When a mop drive reverses, its spindle has to stay still for a moment while ramps lift it. A small friction brake round the spindle does this, and it drags all the time the pad turns.

What the brake shoe has to fit and do:
- Spindle: stainless steel, 12 mm, turning at 180 rpm and sliding 10.5 mm lengthwise.
- Seat: a round recess of 17.2 mm diameter and 2.6 mm depth. A lug 1.2 mm wide and 1.4 mm high stands on its floor, between 6.25 and 6.85 mm from the axis, to stop the shoe turning.
- A bought garter spring, 1.4 mm thick, for a 14 mm seat, pulls with 2.2 N.
- Holding torque at least 10 mN m, for ramps that need about 7. No more than 25, since the motor pays for it.
- It must go on gripping after 0.2 mm of wear, in damp and without service.

We need 600,000 a year.

A closed ring would lose its grip with the first wear. This one is slit, so the garter spring keeps closing it. At rest, a spring of 3.5 N presses it on the spindle with 2π × 3.5 = 22 N in all. Under load it is less: the lug holds the shoe by pushing on one edge of the slit, and this opens it against the spring. As in a band brake held at its slack end, a friction of 0.2 over the shoe's 5.85 rad at 6 mm radius gives 3.5 × 6 × (1 − e^(−0.2 × 5.85)) = 14 mN m. The brief's spring of 2.2 N would give 9, which is 1 less than needed, even while the shoe is new. So the engineer who specifies the spring is asked for 3.5 N at the same size, and for at least 3 N once wear has let it shorten by 2π × 0.2 = 1.3 mm.

Acetal on stainless steel gives steady, low friction, hardly swells in damp, and is soft enough to spare the spindle.

The band under the spring is only 1 mm thick, so it bends easily and follows the shaft. Its outside is 14 mm, as the spring wants. Six tabs, 0.8 mm thick, 2 mm wide and 16.6 mm across, keep the spring from climbing off, and still lie loosely in the recess. They stand 60° apart, the first 30° from the slit, so that none is opposite the slit, where the ring bends most. The slit is 2.6 mm wide: the lug takes 1.2 mm, and the rest lets the collar close as it wears. It is gated opposite the slit, so the plastic meets no weld line where the ring bends most.

A full flange in place of the tabs would be 2.3 mm wide and stiffen the whole ring. After 0.2 mm of wear its section would have a second moment of about 1.0 mm⁴ at 6.9 mm radius, and with acetal's 2800 MPa, bending it closed would take 2800 × 1.0 × 0.2 / 6.9³ = 1.7 N of the spring's remaining 3 N. The 1.3 N left would give about 5 mN m, half of what is needed. Between the tabs, the worn band has only 0.11 mm⁴ at 6.6 mm radius, and takes 2800 × 0.11 × 0.2 / 6.6³ = 0.2 N. The tabs stiffen nearly a third of its length, which makes this about 0.3 N. The 2.7 N left gives 2.7 × 6 × 0.69 = 11 mN m.

CAD program (CadQuery, mm):

```python
"""Drag collar."""

import cadquery as cq

GEAR_ROOM = 8.8
SPINDLE_R = 6

COLLAR_Z = (GEAR_ROOM + 5.4, GEAR_ROOM + 7.9)


def make_drag_collar():
    """A slit brake shoe round the spindle. When new, it holds the spindle with 0.014 N m, by a garter spring of 3.5 N.

    z = 0 is the outer face of band and tabs, at the mouth of the recess; the band's far end lies on the recess's floor.
    """
    band = cq.Workplane("XY").circle(SPINDLE_R + 1).extrude(COLLAR_Z[1] - COLLAR_Z[0])
    tabs = cq.Workplane("XY").polarArray(SPINDLE_R + 1.4, 30, 360, 6).rect(1.8, 2).extrude(0.8)  # tabs keep the spring on, and let the band bend
    bore = cq.Workplane("XY").circle(SPINDLE_R).extrude(3)
    slit = cq.Workplane("XY").box(10, 2.6, 3, centered=(False, True, False))
    return band.union(tabs).cut(bore).cut(slit)


result = make_drag_collar()
```
